The housing carries a vehicle's drive wheel and its gears, and swivels under a fixed motor. Origin: where the wheel axle (along y) crosses the vertical steering axis.

- Wheel: Ø230, y ±37.5, hollow to Ø162 from behind as far as y = −25.
- Axle bearings 50 × 80 × 20 at y 0–20 and 28–48; seal 60 × 85 × 8 in front.
- Axle flange Ø104, back at y = −13; the string guard on it, bore Ø104, laps over the housing's front end as far as y = −4.
- Crown gear Ø130, back at y = 93, fitted from behind; cover spigot Ø134, face at y = 102, eight M6 on Ø150.
- Upright pinion at y = 70.5: bearings 20 × 42 × 15 at heights 71–86 and 100–115.
- Spur gear Ø112.5 above it, heights 128–145, meshing with a Ø34.5 pinion on the steering axis.
- Top cover at height 147: eight M8, two Ø8 dowels.
- Swing radius 145.
- 12 kN upward at the wheel; oil-filled, with filler and drain.
- 400 a year.

The shape is a hollow column behind the wheel with a snout reaching into it, which suits sand-cast iron: stiff, quiet, and cheap at 400 a year. The mould parts upright through the pinion's axis at y = 70.5, and the column tapers 2° both ways from there.

The snout runs forward to y = −10, so the front axle bearing sits inside the wheel's width and the rear one about half inside it. Over the front bearing it is about 10 mm thick. Even with the full 12 kN at y = 0, the bending at its root is 12 kN × 42.5 mm on 72,000 mm³, about 7 MPa. The wall it stands on bends more: it is 6.5 mm thick, between the column's front face and the crown gear's chamber, and spans 17 mm from the snout to the chamber's rim. Without ribs the same moment puts 510,000 / (π × 60.5²) = 44 N/mm on the middle of that span, so 44 × 17 / 2 = 374 N·mm per mm, or 6 × 374 / 6.5² = 53 MPa. That is about a fifth of the strength of 250 MPa grey iron. Six ribs tie the snout to the column for stiffness, and take part of this load.

The column's front face is at y = 42.5, 5 mm from the wheel. Two brackets run forward from its sides under the top rim, with an arch between them for the tyre.

A Ø138 cored chamber holds the crown gear, and two Ø26 ducts join it to the spur gears' room, so oil passes between them. Bearing seats, cover faces, threads and the floor under the spur gear are machined.

The part in CadQuery (millimetres):

```python
"""Gearbox housing. Its origin is where the axle crosses the steering axis."""

from math import asin, cos, degrees, pi, radians, sin
import cadquery as cq

P7 = 0.03
PITCH = {3: 0.5, 4: 0.7, 5: 0.8, 6: 1, 8: 1.25, 10: 1.5, 12: 1.75}
DOWEL = 8
TREAD_W = 62
SEAL_LAND = 60
AXLE_BEARING, PINION_BEARING = (50, 80, 20), (20, 42, 15)  # ISO 355: 32010 and 32004
AXLE_CUP_SEAT, PINION_CUP_SEAT = AXLE_BEARING[1] - P7, PINION_BEARING[1] - P7
AXLE_SHOULDER = 8
SPUR_MODULE = 1.5
MOTOR_TEETH = 21
SPUR_TEETH = 73
OFFSET = SPUR_MODULE * (MOTOR_TEETH + SPUR_TEETH) / 2  # from the steering axis to the bevel pinion
TOE = 47
LOWER_SEAT, PINION_SHOULDER = 71, 14
UPPER_SEAT = LOWER_SEAT + PINION_BEARING[2] + PINION_SHOULDER
HOUSING_TOP, COLUMN_R, COLUMN_FRONT, COLUMN_BACK, COLUMN_TOP = 147, 80, 42.5, 97, 144
BAND_R, BAND_FRONT, BAND_BACK = 85, 60, 86
BOWL_ROWS = [(92, 68, 48, 92), (102, 72, 45, 100), (110, 75, 41, 114), (116, 76, 34, 129), (120, 77, 16, 136),
             (121.5, 77, -18, 138), (125, 77, -50, 138), (130, 77, -72, 138), (136, 77, -84, 138), (142, 77, -90, 138)]  # height, half width, front, back
RIM_ROWS = [(136, 74, -70, 130), (139.5, 94, -95, 140), (HOUSING_TOP, 95, -97, 140)]
GUSSET_FOOT, GUSSET_KNEE, GUSSET_FRONT, GUSSET_CORNER, ARCH_R = (COLUMN_FRONT, 100), (2, 117), -24, 40, 120  # the brackets over the wheel
LOBE_BOSS = 10
SNOUT_Y, SNOUT_R, SNOUT_ROOT_R, SNOUT_RIBS = -10, 48.5, 52, 6
CHAMBER_R, CHAMBER_FRONT, CHAMBER_BACK = 69, 49, 93
AXLE_SEAL, AXLE_PASS, PINION_PASS = (SEAL_LAND, 85, 8), 72, 36
CUP_MOUTH = (PINION_CUP_SEAT + 2, CHAMBER_R - 6, LOWER_SEAT + 1)  # leads the pinion's lower cup in: diameter, from and to
PAN_FLOOR, PAN_R, PAN_NOSE_R, PAN_CORNER, DUCT_X, DUCT_D = 126, 60, 23, 3, 45, 26
SIDE_Y = 102
SIDE_R = 81
SIDE_BORE = 134
SIDE_SCREWS = (75, 8, 22.5)
SIDE_THREAD = 12
FILL_X, FILL_Z, FILL_BOSS, PLUG_PITCH = 96, 136.5, 10, 1.5  # oil up to the filler hole wets the spur teeth by two modules
DRAIN_AT, DRAIN_R, DRAIN_BOSS, PLUG_THREAD = 232, 92, 12, 14
COVER_SCREWS = [(side * x, y) for x, y in ((30, -36), (54, 14), (69, 56)) for side in (-1, 1)]
LOBE_SCREWS, COVER_DOWELS, COVER_THREAD, COVER_DOWEL_DEPTH = [(-60, 111), (60, 111)], [(-63, 35), (63, 35)], 16.5, 10


def polar(radius, angle):
    return radius * cos(radians(angle)), radius * sin(radians(angle))


def corners(profile):
    """(radius, z) round a turned section that is given as (diameter, z) or (diameter, z, chamfer)."""
    points, out = [cq.Vector(p[0] / 2, p[1]) for p in profile], []
    for k, p in enumerate(points):
        if len(profile[k]) == 2:
            out.append(p)
        else:
            out += [p + (points[j % len(points)] - p).normalized() * profile[k][2] for j in (k - 1, k + 1)]
    return [(p.x, p.y) for p in out]


def bore(face, d, depth, lead_in=0):
    """A hole down from each current place."""
    hole = face.circle(d / 2).extrude(-depth)
    if lead_in:
        hole = hole.union(cq.Solid.makeCone(d / 2 + lead_in, d / 2, lead_in, face.plane.origin, -face.plane.zDir))
    return hole


def tap_drill(d, pitch=None):
    return round(d - (pitch or PITCH[d]) + 0.01, 1)


def tapped(face, d, depth, pitch=None):
    """A blind tapped hole, drilled two pitches deeper."""
    return bore(face, d, depth).union(bore(face, tap_drill(d, pitch), depth + 2 * (pitch or PITCH[d])))


def column_outline(radius):
    """Round under the axle and straight above it, in the parting plane; it looks toward the wheel."""
    return (
        cq.Workplane("XZ", origin=(0, OFFSET, 0))
        .moveTo(radius, 0)
        .lineTo(radius, COLUMN_TOP)
        .lineTo(-radius, COLUMN_TOP)
        .lineTo(-radius, 0)
        .threePointArc((0, -radius), (radius, 0))
        .close()
    )


def column(radius, front, back, edge):
    rear = column_outline(radius).extrude(back - OFFSET, taper=2).mirror("XZ", (0, OFFSET, 0))
    return (
        column_outline(radius)
        .extrude(OFFSET - front, taper=2)
        .union(rear)
        .faces("<Y or >Y")
        .edges()
        .filter(lambda e: e.Center().z < COLUMN_TOP - 10)
        .fillet(edge)
    )


def head_section(z, half, front, back):
    """Two half ellipses that meet at the parting."""
    halves = []
    for reach in (front - OFFSET, back - OFFSET):
        turns = [k * pi / 8 for k in range(9)]
        points = [cq.Vector(half * cos(t), OFFSET + reach * sin(t), z) for t in turns]
        ways = [cq.Vector(-half * sin(t), reach * cos(t), 0) for t in turns]
        halves.append(cq.Edge.makeSpline(points, ways, parameters=turns, scale=False))
    return cq.Wire.assembleEdges(halves)


def pan_room(floor, top):
    """The room of the spur pair: its wall is cored, and its floor is milled in the set-up of the pinion's bearing seats."""
    lean = degrees(asin((PAN_R - PAN_NOSE_R) / OFFSET))
    (x0, y0), (x1, y1) = polar(PAN_NOSE_R, -lean), polar(PAN_R, -lean)
    y1 += OFFSET
    return (
        cq.Workplane("XY", origin=(0, 0, floor))
        .moveTo(x0, y0)
        .lineTo(x1, y1)
        .threePointArc((0, OFFSET + PAN_R), (-x1, y1))
        .lineTo(-x0, y0)
        .threePointArc((0, -PAN_NOSE_R), (x0, y0))
        .close()
        .extrude(top - floor)
        .faces("<Z")
        .edges()
        .fillet(PAN_CORNER)
    )


def about_axle(profile):
    """A half section (diameter, y) that is revolved about the axle."""
    return cq.Workplane("XY").polyline(corners(profile)).close().revolve(360, (0, 0, 0), (0, 1, 0))


def gussets():
    """The column's sides run forward under the rim; the wheel's arch parts them."""
    half, top = COLUMN_R - 0.5, RIM_ROWS[1][0] + 2
    side = (
        cq.Workplane("YZ")
        .polyline([(OFFSET, top), (GUSSET_FRONT - 1, top), (GUSSET_FRONT - 1, GUSSET_KNEE[1] + 6),
                   GUSSET_KNEE, GUSSET_FOOT, (OFFSET, GUSSET_FOOT[1] - 12)])
        .close()
        .extrude(COLUMN_R, both=True)
    )
    arch = about_axle([(0, GUSSET_FRONT - 1), (2 * ARCH_R + 3, GUSSET_FRONT - 1), (2 * ARCH_R, TREAD_W / 2 + 3),
                       (2 * ARCH_R - 40, COLUMN_FRONT + 1), (0, COLUMN_FRONT + 1)])
    return (
        cq.Workplane("XY")
        .polyline([(-half, OFFSET), (3 - half, GUSSET_FRONT), (half - 3, GUSSET_FRONT), (half, OFFSET)])
        .close()
        .extrude(top)
        .edges("|Z and <Y")
        .fillet(GUSSET_CORNER)
        .intersect(side)
        .cut(arch)
    )


def lobe_boss(x, y):
    """Round a screw of the top cover; it runs out toward the parting."""
    def section(z, end):
        r = LOBE_BOSS
        return (
            cq.Workplane("XY", origin=(0, 0, z))
            .moveTo(x - r - 1, OFFSET)
            .lineTo(x + r + 1, OFFSET)
            .lineTo(x + r, end)
            .threePointArc((x, end + r), (x - r, end))
            .close()
            .val()
        )
    return cq.Solid.makeLoft([section(110, OFFSET + 10), section(123, y - 1), section(COLUMN_TOP - 1, y - 1)], True)


def rib_section(y, reach, width):
    return cq.Wire.makePolygon([cq.Vector(SNOUT_R - 6, y, -width / 2), cq.Vector(reach, y, -width / 2),
                                cq.Vector(reach, y, width / 2), cq.Vector(SNOUT_R - 6, y, width / 2)], close=True)


DRAIN_WAY = cq.Vector(cos(radians(DRAIN_AT)), 0, sin(radians(DRAIN_AT)))
DRAIN_FACE, FILL_FACE = DRAIN_WAY * DRAIN_R + cq.Vector(0, OFFSET, 0), (FILL_X, OFFSET, FILL_Z)


def housing_skin():
    skin = (
        column(COLUMN_R, COLUMN_FRONT, COLUMN_BACK, 6)
        .union(column(BAND_R, BAND_FRONT, BAND_BACK, 4))
        .union(cq.Solid.makeLoft([head_section(*row) for row in BOWL_ROWS]))
        .union(cq.Solid.makeLoft([head_section(*row) for row in RIM_ROWS], True))
        .union(gussets())
    )
    for at in LOBE_SCREWS:
        skin = skin.union(lobe_boss(*at))
    skin = skin.union(about_axle([(0, SNOUT_Y), (2 * SNOUT_R, SNOUT_Y), (2 * SNOUT_ROOT_R, COLUMN_FRONT, 4), (2 * SNOUT_ROOT_R + 10, COLUMN_FRONT),
                                  (2 * SNOUT_ROOT_R + 10, OFFSET), (0, OFFSET)]))
    rib = cq.Solid.makeLoft([rib_section(COLUMN_FRONT + 1, COLUMN_R - 10, 10), rib_section(2, SNOUT_R, 7)])
    for k in range(SNOUT_RIBS):
        skin = skin.union(rib.rotate(cq.Vector(0, 0, 0), cq.Vector(0, 1, 0), k * 360 / SNOUT_RIBS + 30))
    return (
        skin
        .union(about_axle([(0, OFFSET), (2 * SIDE_R + 2, OFFSET), (2 * SIDE_R, SIDE_Y), (0, SIDE_Y)]))
        .union(cq.Workplane("YZ", origin=FILL_FACE).circle(FILL_BOSS).extrude(COLUMN_R - FILL_X))
        .union(cq.Solid.makeCone(DRAIN_BOSS, DRAIN_BOSS + 2, 18, DRAIN_FACE, -DRAIN_WAY))
    )


def chamber_and_ducts():
    """The cored rooms that stay as cast."""
    ducts = (
        cq.Workplane("XY")
        .pushPoints([(-DUCT_X, OFFSET), (DUCT_X, OFFSET)])
        .circle(DUCT_D / 2)
        .extrude(PAN_FLOOR + 5)
    )
    return (
        cq.Workplane("ZX", origin=(0, CHAMBER_BACK, 0))
        .circle(CHAMBER_R)
        .extrude(CHAMBER_FRONT - CHAMBER_BACK)
        .edges("%CIRCLE")
        .fillet(4)
        .union(ducts)
    )


AXLE_SEATS = (AXLE_BEARING[2], AXLE_BEARING[2] + AXLE_SHOULDER)

housing = housing_skin().cut(chamber_and_ducts()).cut(pan_room(PAN_FLOOR, HOUSING_TOP + 1))

# the axle's seal and bearings
snout = cq.Workplane("XZ", origin=(0, SNOUT_Y, 0))
chamber_front = cq.Workplane("ZX", origin=(0, CHAMBER_FRONT, 0))
side = cq.Workplane("ZX", origin=(0, SIDE_Y, 0))
housing = (
    housing
    .cut(bore(snout, AXLE_SEAL[1], AXLE_SEAL[2], lead_in=1))
    .cut(bore(snout, AXLE_CUP_SEAT, AXLE_SEATS[0] - SNOUT_Y))
    .cut(bore(snout, AXLE_PASS, OFFSET - SNOUT_Y))
    .cut(bore(chamber_front, AXLE_CUP_SEAT, CHAMBER_FRONT - AXLE_SEATS[1], lead_in=1))
    .cut(bore(side, SIDE_BORE, SIDE_Y - CHAMBER_BACK + 1, lead_in=1))
)

# the bevel pinion's bearings
pan = cq.Workplane("XY", origin=(0, OFFSET, PAN_FLOOR))
mouth = cq.Workplane("XY", origin=(0, OFFSET, CUP_MOUTH[2]))
mouth_from_below = cq.Workplane("YX", origin=(0, OFFSET, CUP_MOUTH[2]))
housing = (
    housing
    .cut(bore(pan, PINION_CUP_SEAT, PAN_FLOOR - UPPER_SEAT, lead_in=1))
    .cut(bore(pan, PINION_PASS, PAN_FLOOR - TOE))
    .cut(bore(mouth_from_below, PINION_CUP_SEAT, UPPER_SEAT - PINION_SHOULDER - CUP_MOUTH[2], lead_in=1))
    .cut(bore(mouth, CUP_MOUTH[0], CUP_MOUTH[2] - CUP_MOUTH[1]))
)

# screws, dowels and plugs
top = cq.Workplane("XY", origin=(0, 0, HOUSING_TOP))
radius, count, first = SIDE_SCREWS
filler = cq.Workplane("YZ", origin=FILL_FACE)
drain = cq.Workplane(cq.Plane(DRAIN_FACE, normal=DRAIN_WAY))
housing = (
    housing
    .cut(tapped(top.pushPoints(COVER_SCREWS + LOBE_SCREWS), 8, COVER_THREAD))
    .cut(bore(top.pushPoints(COVER_DOWELS), DOWEL, COVER_DOWEL_DEPTH))
    .cut(tapped(side.polarArray(radius, first, 360, count), 6, SIDE_THREAD))
    .cut(bore(filler, 12, PLUG_THREAD))
    .cut(bore(filler, tap_drill(12, PLUG_PITCH), FILL_X - PAN_R + 2))
    .cut(bore(drain, 12, PLUG_THREAD))
    .cut(bore(drain, tap_drill(12, PLUG_PITCH), DRAIN_R - CHAMBER_R + 2))
)

result = housing
```
